Ninety-six a year of these: the cross member at the outer end of a solar panel's frame. The frame's two side rails are 6061 angles, 25 × 25 × 2, with their upper flanges turned inward and 500 apart. The panel is a flexible laminate that lies on those flanges and is bonded down; your part must hold its end edge at the same height and keep the rails apart.

A wave slap puts about 150 N on it, most of it near the middle. A foam float begins 1 mm beyond the panel's edge, so nothing may stick out there. The frame is welded and then anodised, and spends its life in seawater.

The panel needs a flat ledge level with the side rails' flanges, and the ledge needs depth against bending. An angle gives both from stock. It is 6061, so it welds to the rails and anodises with them.

It is sawn square to 500 mm and fits between the two flanges. One 20 mm leg lies under the panel as the bonding face. The other turns down at the panel's edge, so nothing reaches toward the float.

With 150 N peaking in the middle and the ends taken as free to turn, the moment is 150 × 0.5 / 6 = 12.5 N m. The 20 × 20 × 1.5 mm section has about 155 mm³ at its lower edge, which gives 81 MPa at mid-span, far from the welds. It has no holes.

The part in OpenSCAD (millimetres):

```openscad
// Foot rail, drawn upside down: the panel's face is z = 0, and the leg at the panel's edge, y = 0, points up.

$fn = 96;

WING_WIDTH = 550;
RAIL = 25;
FOOT_RAIL = 20;
FOOT_RAIL_T = 1.5;
INNER_WIDTH = WING_WIDTH - 2 * RAIL;
start = -INNER_WIDTH / 2;
end = INNER_WIDTH / 2;
leg = FOOT_RAIL;
wall = FOOT_RAIL_T;

translate([start, 0, 0])
    rotate([90, 0, 90])
        linear_extrude(height = end - start)
            polygon([[0, 0], [leg, 0], [leg, wall], [wall, wall], [wall, leg], [0, leg]]);
```
